Two struts that lift a patient's leg must swing together about one axis, low across the bed. This cross shaft joins them and turns in the machine's chassis.

All positions from the middle of the shaft, the same on both sides:
- Plain bushes, bore 12, from 98 to 107. They sit in 14 mm holes of two fixed chassis ears, and are pressed in after the shaft has been slid through sideways.
- Flanges, bore 12, from 107.5 to 132, each held by a 4 mm cross pin at 115. Both pins are parallel.
- Blocks, bolted against the flanges at 132, each with a 6 mm centring hole, 13 deep.
- Load: 300 N on each side, acting at 145, in any direction across the axis.
- Motion: about 110° back and forth, slowly, for hours a day, without grease.
- One per machine, 1,000 a year.

Bright stainless bar, 13 mm, is the natural start: it passes the 14 mm ears, and only the ends need turning. Stainless 303 cuts well and won't rust against dry plastic bushes.

From 96 mm outward each end is turned to 11.96, for the bush and the flange. The shoulder stops 2 mm short of the bush, so it never rubs; the flanges locate the shaft sideways.

Bending at the middle of the bush is 300 N x 42.5 mm = 12.8 N m, or 75 MPa in a 12 mm section. The cross hole is weaker. There 300 x 30 = 9 N m acts on about 74 mm³, which gives some 120 MPa even if the flange's hub helped nothing. That is still below this steel's yield.

The 12 mm part ends 0.2 mm inside the flange's face, so the block seats on the flange and not on the shaft. A 5.96 mm stub, 5.2 long, then centres the block.

The model, in CadQuery:

```python
"""Hip shaft."""

import cadquery as cq

PIN_D = 4  # cross pins that hold the flanges
EAR_Y = 106
SHAFT_D, SHAFT_BAR, SHAFT_PILOT, SHAFT_PIN_Y = 12, 13, 6, 115
BLOCK_Y = 132
SIDES = (-1, 1)
EDGE = 0.4

SHAFT_JOURNAL = EAR_Y - 10

pilots = (
    cq.Workplane("XY")
    .cylinder(2 * (BLOCK_Y + 5), (SHAFT_PILOT - 0.04) / 2)
    .faces("<Z or >Z")
    .edges()
    .chamfer(EDGE)
)
journals = (
    cq.Workplane("XY")
    .cylinder(2 * (BLOCK_Y - 0.2), (SHAFT_D - 0.04) / 2)
    .faces("<Z or >Z")
    .edges()
    .chamfer(EDGE)
)
bar = cq.Workplane("XY").cylinder(2 * SHAFT_JOURNAL, SHAFT_BAR / 2)

pins = (
    cq.Workplane("YZ")
    .workplane(offset=-SHAFT_D)
    .pushPoints([(0, side * SHAFT_PIN_Y) for side in SIDES])
    .circle(PIN_D / 2)
    .extrude(2 * SHAFT_D)
)

result = bar.union(journals).union(pilots).cut(pins)
```
